Front of a toy robot's head, with two lit eyes. z runs forward from the head's front surface; x and y from the middle of the face.

- The head's front is 71.4 × 36.2 mm with round ends. Its opening is 65 × 29.8, also round-ended, in a 1.5 mm wall. Notches in the head's sides, 24.5 high at the front and about 21 at the back, run 5.4 back and need filling.
- Eye lenses at x ±18: 21.7 across, with a 24.2 flange 1.1 thick behind. Their domes rise 2.7 above the flange's front.
- A reflector plate, 67.4 × 32.2 with round ends, lies behind the lenses and the head's wall, its front at z -1.9. It clamps the lenses' flanges and keeps the face in the head.
- A circuit board, 1.2 thick, lies with its face at z -11.6 and has holes at x 0, y ±7.5 for 2.3 × 8 tapping screws.
- The toy gets dropped on its face, and the lenses mustn't be scratched.
- Yearly need: 100,000.

The reflector plate fixes the stack: 1.1 mm of lens flange in front of z -1.9 puts the lens seat at z -0.8. A 1.5 mm plate on that seat has its front at z 0.7.

The lens domes then end at z 1.9. A rim round the whole face stands at 3.1, so a flat floor meets the rim and stays 1.2 mm clear of the lenses. Each eye also has a raised ring, 25.6 mm across.

Behind the rim a spigot enters the head's opening with 0.1 mm of play all round and centres the face. The rim, 71 × 35.8 mm, covers the joint. Curved tabs at the sides reach 5.3 mm back and fill the notches.

Two 4.6 mm posts run back to z -11.6 and take the board's screws, which clamp reflector and lenses as well. The reflector's edge reaches 1.2 mm past the opening, behind the head's wall, and so holds the face in. Between rim and reflector there is 1.9 mm for the 1.5 mm wall, so the face has 0.4 mm of play fore and aft.

It is injection moulded in ABS, coloured through so that scratches don't show white.

CAD program (CadQuery, mm):

```python
"""Face plate. z points forward from the back of the rim."""

import cadquery as cq
from math import radians, tan

WALL = 1.5  # the plate's thickness
DRAFT = 0.5  # degrees, on the posts and their screw holes
SHUT_OFF = 3.5  # degrees, slope of the tabs' back edges, as in the head's notches
PILOT = 1.8
BOSS = 4.6
HEAD_SPAN = 17.6  # centres of the round sides
FACE_OPENING = 14.9
FACE_R, FACE_RIM, FACE_FLAT = 17.6, 3.1, 0.7
CHEEK_H, CHEEK_L = 23, 5.3
EYE_X, EYE_D, EYE_RING = 18, 22, 25.6
EYE_BOARD_Z = -11.6
EYE_HOLES = [(0, -7.5), (0, 7.5)]
LENS_SEAT, LENS_T = FACE_FLAT - WALL, 1.1


def slope(angle):
    return tan(radians(angle))


def polygon(plane, *points):
    """A closed outline on a workplane through points (x, y) or (x, y, radius); the first corner is sharp."""
    spots = [cq.Vector(*point[:2]) for point in points]
    wire = plane.moveTo(*points[0][:2])
    for k in range(1, len(points)):
        spot = spots[k]
        if len(points[k]) == 2:
            wire = wire.lineTo(spot.x, spot.y)
            continue
        a = (spot - spots[k - 1]).normalized()
        b = (spots[(k + 1) % len(spots)] - spot).normalized()
        leg = points[k][2] * tan(a.getAngle(b) / 2)
        start, end = spot - a * leg, spot + b * leg
        wire = wire.lineTo(start.x, start.y).tangentArcPoint((end.x, end.y), relative=False)
    return wire.close()


def racetrack(section, span):
    """A section (radius, height) carried round a slot whose centres lie at +-span on x."""
    straight = polygon(cq.Workplane("YZ", origin=(-span, 0, 0)), *section).extrude(2 * span)
    bend = polygon(cq.Workplane("YZ", origin=(span, 0, 0)), *section).revolve(180, (0, 0), (0, -1))
    return straight.union(straight.mirror("XZ")).union(bend).union(bend.mirror("YZ"))


def turned(*points):
    """A solid of revolution about z from its section (radius, height[, blend])."""
    return polygon(cq.Workplane("XZ"), *points).revolve(360, (0, 0), (0, 1))


def pin(d, start, end):
    """A round boss along z: d across at end, wider toward start."""
    wide = d / 2 + abs(end - start) * slope(DRAFT)
    return turned((0, start), (wide, start), (d / 2, end), (0, end))


def pilot(mouth, end):
    """A tapping screw's hole with its lead-in."""
    way, r = 1 if end > mouth else -1, PILOT / 2 + 0.04
    return turned((0, mouth), (r + 0.3, mouth), (r, mouth + way * 0.3), (r - abs(end - mouth) * slope(DRAFT), end), (0, end))


def cheek():
    """The room that the side tabs take, drawn from the side."""
    h = CHEEK_H / 2
    corner = -CHEEK_L + (h - 1) * slope(SHUT_OFF)
    side = polygon(
        cq.Workplane("YZ", origin=(HEAD_SPAN + 8, 0, 0)),
        (-h - 2, 4), (-h + 1, corner, 3), (0, -CHEEK_L), (h - 1, corner, 3), (h + 2, 4),
    ).extrude(14)
    return side.union(side.mirror("YZ"))


r, flat, ring = FACE_R, FACE_FLAT, EYE_RING / 2
spigot = FACE_OPENING - 0.1
section = [
    (0, LENS_SEAT), (spigot - 1.2, LENS_SEAT), (spigot - 1.2, LENS_SEAT - LENS_T), (spigot, LENS_SEAT - LENS_T),
    (spigot, 0), (r + 0.3, 0), (r, FACE_RIM, 1.1), (r - 2.2, FACE_RIM, 0.8),
    (r - 2.4, FACE_RIM - 1.3), (r - 3.5, FACE_RIM - 1.3, 0.5), (r - 3.7, flat), (0, flat),
]
cheeks = racetrack(
    [(r - 1.1, 0), (r - 0.9, -CHEEK_L - 0.5), (r + 0.7, -CHEEK_L - 0.5), (r + 0.32, 0)], HEAD_SPAN
).intersect(cheek())

face = racetrack(section, HEAD_SPAN).union(cheeks)

eye_ring = turned((EYE_D / 2 - 1, 0), (ring, 0), (ring, flat + 1.4, 0.8), (EYE_D / 2 - 1, flat + 1.4))
eye_hole = turned((0, -2), (EYE_D / 2, -2), (EYE_D / 2, flat + 0.9), (EYE_D / 2 + 0.6, flat + 1.5), (0, flat + 1.5))
for x in (-EYE_X, EYE_X):
    face = face.union(eye_ring.translate((x, 0, 0))).cut(eye_hole.translate((x, 0, 0)))

for x, y in EYE_HOLES:
    face = face.union(pin(BOSS, LENS_SEAT, EYE_BOARD_Z).translate((x, y, 0)))
    face = face.cut(pilot(EYE_BOARD_Z, LENS_SEAT).translate((x, y, 0)))

result = face
```
